The middle cover of a small indoor robot carries its neck and head, and a hand leaning on the head puts 100 N on it, 35 mm to one side; the electronics below shed up to 6 W, and 4,000 covers a year are needed. From the floor midway between the wheels (y rearward, z up), the neck's foot stands at z 50.5, 32 mm wide from y -16.6 to 6.5, with 5.2 mm spigots 0.8 long and screw pilots at (±13, -11.5) and (±13, 2.5); a plug of 13.8 x 3.4 passes at y 1.8, and cables lie below up to z 41, or z 50 ahead of y -25. Tray posts with 5.6 mm cups, floor at z 36, stand at (±43, -17) and (±43, 24), the tray is 96 to 99 wide and covered down to z 16.2, the front cover ends on a plane through y -42.5, z 53.5 that runs down and rearward, 30° from upright, and the rear cover starts at y 33.2, or y 47.7 near the middle. Thread-forming screws of 2.6 x 8 mm come up through the tray posts into this cover, and up through this cover into the neck.

The off-centre hand decides this part. The two tray posts on that side take 91 N, which makes 91 × 27 = 2,460 N mm at the foot's edge. A plain 2.2 mm plate, 41 mm long, would see about 74 MPa. Five cross ribs, 1.2 mm thick and reaching down to z 41.4, just over the cables, bring it to about 20 MPa. Two more ribs run lengthwise and join them.

ABS takes that stress and moulds with a good face. The roof is 2.2 mm, so that the ribs' roots stay near 0.6 of it and don't show as sinks. It is thinned round the tray bosses for the same reason.

The neck sits in a shallow recess, with pockets for its spigots and a 16 x 7 mm opening for the plug. The recess's floor is 2.2 mm thick too, with its underside at z 48.3: at 1.8 mm the ribs' roots would be 0.74 of it, and sinks might show in the strip, about 6 mm wide, that the neck's foot leaves bare. Three upright vents of 2.2 x 10 mm in each flank let heat out; they need one slide on each side. Two further slots pierce the roof beside the neck. Front and rear edges lean, so the cover lifts straight up between its neighbours.

The part in build123d (millimetres):

```python
"""Deck shell."""

import math
from functools import cache
from build123d import *

WALL = 1.8
RIB = 1.2
DRAFT, CORE_DRAFT = 1, 0.75  # degrees: on faces that show, and on bosses and cored holes
SHUT_OFF = 3  # degrees: seams and notches along which the mould's halves shut on each other
SEAM = 0.3
PLAY = 0.2  # between mouldings that go into each other
LEAD_IN = 0.3
EDGE_R = 0.8
INSIDE_R = WALL / 2
SCREW_PILOT = 2
SCREW_CLEAR = 2.9
BOSS_D = 5.4
TOWER_D = 8.4
MOAT_D, MOAT_WALL = 7.8, 1.4  # the roof is thinned round a boss's root, so that no sink shows on the gloss
WHEEL_X = 62
FLOOR_Z = 16.2
RIM_Z = 26.3  # crease over the lower chamfer, where the tray meets nose and tail
DECK_Z = 51
NOSE_Y, TAIL_Y = -92.7, 92.3
DECK_ROWS = [(-46, 49.6, 46.8, 45, 54.2), (-32, 49.9, 45.6, 43.8, 52.5), (-16, 50.4, 44.6, 42.8, 51.4), (4, 51.1, 44.1, 42, DECK_Z), (28, 51.6, 44, 41.6, DECK_Z), (50, 51.7, 44, 41.6, DECK_Z)]
FRONT_SEAM, FRONT_SEAM_LEAN = (-42.5, 53.5), 30  # y and z of its top; degrees
REAR_SEAM = [(23.4, 47.7), (32.9, 33.2), (80, 33.2)]  # on the deck
NECK_SEAT_X, NECK_SEAT_Y, NECK_SEAT_Z = 22.5, (-22, 13.2), 50.5
VENT_Y, VENT_Z, VENT_W, VENT_H = (-17, -1.5, 14), 32.3, 2.2, 10  # in both flanks
DECK_SLOT_X, DECK_SLOT_W, DECK_SLOTS = 39.5, 4.4, [(-3.5, 9.5), (11.3, 14.5)]  # left of the neck: outer end, width, then y and length of each
DECK_RIB_X, DECK_RIB_Y, DECK_RIB_Z = 19.5, (-22, -17, -7.6, 6.6, 19), 41.4  # a grid that carries the neck's foot to the flanks
DECK_ROOF = 2.2
GLOSS_RIB_DRAFT = 0.5
DECK_SCREWS = [(43, -17, 36, 48.6), (43, 24, 36, 47.4)]
NECK_SCREWS = [(13, -11.5), (13, 2.5)]
NECK_SPIGOT = 0.8
DUCT_Y = 1.8
DECK_DUCT = (16, 7)
HEAD_Z0 = 75.2
UP = (Align.CENTER, Align.CENTER, Align.MIN)


def tan(degrees):
    return math.tan(math.radians(degrees))


def both_sides(places):
    return [(side * x, y) for x, y, *_ in places for side in (1, -1)]


def whole(half):
    """A symmetric outline from its half."""
    return [*half, *[(-x, y) for x, y in half[::-1]]]


def level(z):
    return Plane.XY.offset(z)


def post(d, root_z, tip_z, draft=CORE_DRAFT):
    """A round boss or cored hole on the z axis: d at its tip, wider toward its root."""
    with BuildPart() as solid:
        with BuildSketch(Plane.XZ):
            half = [(0, root_z), (d / 2 + abs(tip_z - root_z) * tan(draft), root_z), (d / 2, tip_z), (0, tip_z)]
            Polygon(*(half if tip_z > root_z else half[::-1]), align=None)
        revolve(axis=Axis.Z)
    return solid.part


def rib(x, y, root_z, tip_z, draft=CORE_DRAFT):
    """A rib or pocket on the z axis: x by y at its tip, wider toward its root."""
    grow = 2 * abs(tip_z - root_z) * tan(draft)
    with BuildPart() as solid:
        with BuildSketch(level(root_z)):
            Rectangle(x + grow, y + grow)
        extrude(amount=tip_z - root_z, taper=draft)
    return solid.part


def pilot(d, mouth_z, floor_z):
    """Cored hole for a thread-forming screw, with its lead-in."""
    way, mouth = math.copysign(1, floor_z - mouth_z), d / 2 + d * tan(CORE_DRAFT)
    with BuildPart() as solid:
        with BuildSketch(Plane.XZ):
            half = [(0, mouth_z), (mouth + LEAD_IN, mouth_z), (mouth, mouth_z + way * LEAD_IN), (mouth - abs(floor_z - mouth_z) * tan(CORE_DRAFT), floor_z), (0, floor_z)]
            Polygon(*(half if way > 0 else half[::-1]), align=None)
        revolve(axis=Axis.Z)
    return solid.part


def body_section(row, inset):
    y, side, shoulder, top_x, top_z = row
    with BuildSketch(Plane.XZ.offset(-y)) as section:
        Polygon(*whole([(side + shoulder * tan(DRAFT), 0), (side, shoulder), (top_x, top_z)]), align=None)
        if inset:
            offset(amount=-inset, kind=Kind.INTERSECTION)
    return section.sketch


def ahead_of_deck():
    """All that lies ahead of the deck: its seam leans beside the nose and runs steeply down beside the tray."""
    y, z = FRONT_SEAM[0] + SEAM / math.cos(math.radians(FRONT_SEAM_LEAN)), FRONT_SEAM[1]
    rim_y, top_y = (y + (z - height) * tan(FRONT_SEAM_LEAN) for height in (RIM_Z, HEAD_Z0))
    with BuildPart() as zone:
        with BuildSketch(Plane.YZ):
            Polygon((NOSE_Y, 0), (rim_y + RIM_Z * tan(SHUT_OFF), 0), (rim_y, RIM_Z), (top_y, HEAD_Z0), (NOSE_Y, HEAD_Z0), align=None)
        extrude(amount=REAR_SEAM[-1][0], both=True)
    return zone.part


def behind_rear_seam(gap):
    """All that lies behind the rear seam; the seam leans back."""
    with BuildPart() as zone:
        with BuildSketch():
            Polygon(*whole([*REAR_SEAM, (REAR_SEAM[-1][0], TAIL_Y + 10)]), align=None)
            offset(amount=DECK_Z * tan(SHUT_OFF) - gap, kind=Kind.INTERSECTION)
        extrude(amount=HEAD_Z0, taper=SHUT_OFF)
    return zone.part


@cache
def deck_skin(inset=0):
    with BuildPart() as skin:
        loft([body_section(row, inset) for row in DECK_ROWS])
        fillet([e for e in skin.edges() if e.center().Z > inset + 1 and e.bounding_box().size.Y > 1], INSIDE_R if inset else 2 * EDGE_R)
    return skin.part


def shell_bosses(screws):
    """The bosses that hang from a shell's roof into the cups of the tray's towers."""
    with BuildPart() as bosses:
        for x, y, seat_z, _ in screws:
            with Locations((x, y), (-x, y)):
                add(post(BOSS_D, HEAD_Z0 - 10, seat_z))
    return bosses.part


def moats(thin_skin, places, roof_z):
    """What is cored out of a roof round the roots of its bosses."""
    with BuildPart() as rings:
        with Locations(*both_sides(places)):
            add(post(MOAT_D, roof_z - 15, roof_z))
        add(thin_skin, mode=Mode.INTERSECT)
    return rings.part


def shell_pilots(screws):
    with BuildPart() as holes:
        for x, y, seat_z, top in screws:
            with Locations((x, y), (-x, y)):
                add(pilot(SCREW_PILOT, seat_z, top))
    return holes.part


@cache
def deck_outside():
    """The deck before its seams are cut, with the shallow seat of the neck."""
    front, rear = NECK_SEAT_Y
    with BuildPart() as outside:
        add(deck_skin())
        split(bisect_by=level(FLOOR_Z))
        with Locations((0, (front + rear) / 2)):
            add(rib(2 * NECK_SEAT_X, rear - front, DECK_Z + 5, NECK_SEAT_Z, 3 * DRAFT), mode=Mode.SUBTRACT)
        with Locations(*both_sides(NECK_SCREWS)):
            add(post(BOSS_D + PLAY, DECK_Z, NECK_SEAT_Z - NECK_SPIGOT, 5 * DRAFT), mode=Mode.SUBTRACT)
    return outside.part


def vents(side):
    with BuildPart() as slots:
        with BuildSketch(Plane.YZ.offset(side * (DECK_SCREWS[0][0] + 5))):
            with Locations(*[(y, VENT_Z) for y in VENT_Y]):
                RectangleRounded(VENT_W, VENT_H, 0.4)
        extrude(amount=side * WHEEL_X)
    return slots.part


NECK_FOOT_SCREW_Z = NECK_SEAT_Z - NECK_SPIGOT - WALL


@cache
def make_deck_shell():
    front, rear = NECK_SEAT_Y
    with BuildPart() as room:
        add(Pos(0, 0, WALL - DECK_ROOF) * deck_skin(WALL))
        add(moats(deck_skin(MOAT_WALL), DECK_SCREWS, DECK_Z))
        add(shell_bosses(DECK_SCREWS), mode=Mode.SUBTRACT)
        with Locations((0, (front + rear) / 2)):  # the roof follows the seat of the neck at its full thickness, so that no sink shows round the foot
            add(rib(2 * (NECK_SEAT_X + WALL), rear - front + 2 * WALL, DECK_Z + 5, NECK_SEAT_Z - DECK_ROOF, 20), mode=Mode.SUBTRACT)
        with Locations(*both_sides(NECK_SCREWS)):
            add(post(TOWER_D, DECK_Z, NECK_FOOT_SCREW_Z, 10), mode=Mode.SUBTRACT)
        with Locations(*[(0, y) for y in DECK_RIB_Y]):
            add(rib(2 * WHEEL_X, RIB, DECK_Z + WALL, DECK_RIB_Z, GLOSS_RIB_DRAFT), mode=Mode.SUBTRACT)
        with Locations(*both_sides([(DECK_RIB_X, (DECK_RIB_Y[0] + DECK_RIB_Y[-1]) / 2)])):
            add(rib(RIB, DECK_RIB_Y[-1] - DECK_RIB_Y[0], DECK_Z, DECK_RIB_Z, GLOSS_RIB_DRAFT), mode=Mode.SUBTRACT)
    with BuildPart() as shell:
        add(deck_outside())
        add(room.part, mode=Mode.SUBTRACT)
        add(ahead_of_deck(), mode=Mode.SUBTRACT)
        add(behind_rear_seam(-SEAM / 2), mode=Mode.SUBTRACT)
        add(shell_pilots(DECK_SCREWS), mode=Mode.SUBTRACT)
        with Locations(*[(x, y, NECK_FOOT_SCREW_Z) for x, y in both_sides(NECK_SCREWS)]):
            Cylinder(SCREW_CLEAR / 2, 2 * WALL, align=UP, mode=Mode.SUBTRACT)
        with Locations((0, DUCT_Y)):
            add(rib(*DECK_DUCT, NECK_FOOT_SCREW_Z, DECK_Z, 3 * DRAFT), mode=Mode.SUBTRACT)
        add([vents(1), vents(-1)], mode=Mode.SUBTRACT)
        with BuildSketch(level(DECK_Z - DECK_ROOF - 0.5)):
            for y, length in DECK_SLOTS:
                with Locations((DECK_SLOT_X - length / 2, y)):
                    RectangleRounded(length, DECK_SLOT_W, EDGE_R)
        extrude(amount=2 * WALL, taper=DRAFT, mode=Mode.SUBTRACT)
    return shell.part


result = make_deck_shell()
```
